Work-holding arms are changed on a positioner's faceplate, and this piece centres an arm each time it is offered up. The arm's flange is 25 mm thick with a 100 H7 bore; the piece stays in it for good and is fitted from the side away from the faceplate. The faceplate, 31 mm thick, has a 100 H7 bore on the same axis, and the two faces meet flat. Until the flange's screws are tight it may have to carry the arm and half the work, about 36 kN across the axis. It must enter easily with the arm hanging from a crane, in a dusty welding shop. 60 a year.

One end must stay put and the other must slip, in bores of the same size. So the piece is turned from C45 hollow bar with two diameters: 100.08 mm for a press fit in the flange, and 99.94 mm for the nose. They are ground together, which keeps them concentric. The step lies 1 mm inside the flange's face, so the tight part never reaches the faceplate.

A collar, 112 mm across and 6 thick, stops the piece when it is pressed home, and keeps it from being pushed through towards the faceplate.

The nose stands out 25 mm, 6 less than the faceplate's thickness, so it can't bottom on anything behind. A 1 mm chamfer leads it in, and the bore's mouth has another, so on the 23 mm between them it presses on the bore with 36,000 / (100 × 23) = 16 MPa. The 60 mm bore saves weight and leaves a 20 mm wall.

The model, in build123d:

```python
"""Adapter pilot. Pressed into the flange up to its collar; the nose slips into the faceplate."""

from build123d import *

LEAD_IN = 1  # chamfer on the nose's tip
FIT = 0.06
PILOT_D = 100
FLANGE_T = 25
PILOT_L, PILOT_BORE, PILOT_COLLAR, PILOT_COLLAR_T, PRESS = 25, 60, 112, 6, 0.08


def turned(profile, mode=Mode.ADD):
    """Revolves (radius, z) points about the z axis."""
    with BuildSketch(Plane.XZ) as section:
        Polygon(*profile, align=None)
    revolve(section.sketch, Axis.Z, mode=mode)


nose, tight, neck = (PILOT_D - FIT) / 2, (PILOT_D + PRESS) / 2, PILOT_COLLAR_T + FLANGE_T - 1
tip = PILOT_COLLAR_T + FLANGE_T + PILOT_L
with BuildPart() as pilot:
    turned([(PILOT_BORE / 2, 0), (PILOT_COLLAR / 2, 0), (PILOT_COLLAR / 2, PILOT_COLLAR_T), (tight, PILOT_COLLAR_T), (tight, neck - 1),
            (nose, neck), (nose, tip - LEAD_IN), (nose - LEAD_IN, tip), (PILOT_BORE / 2, tip)])

result = pilot.part
```
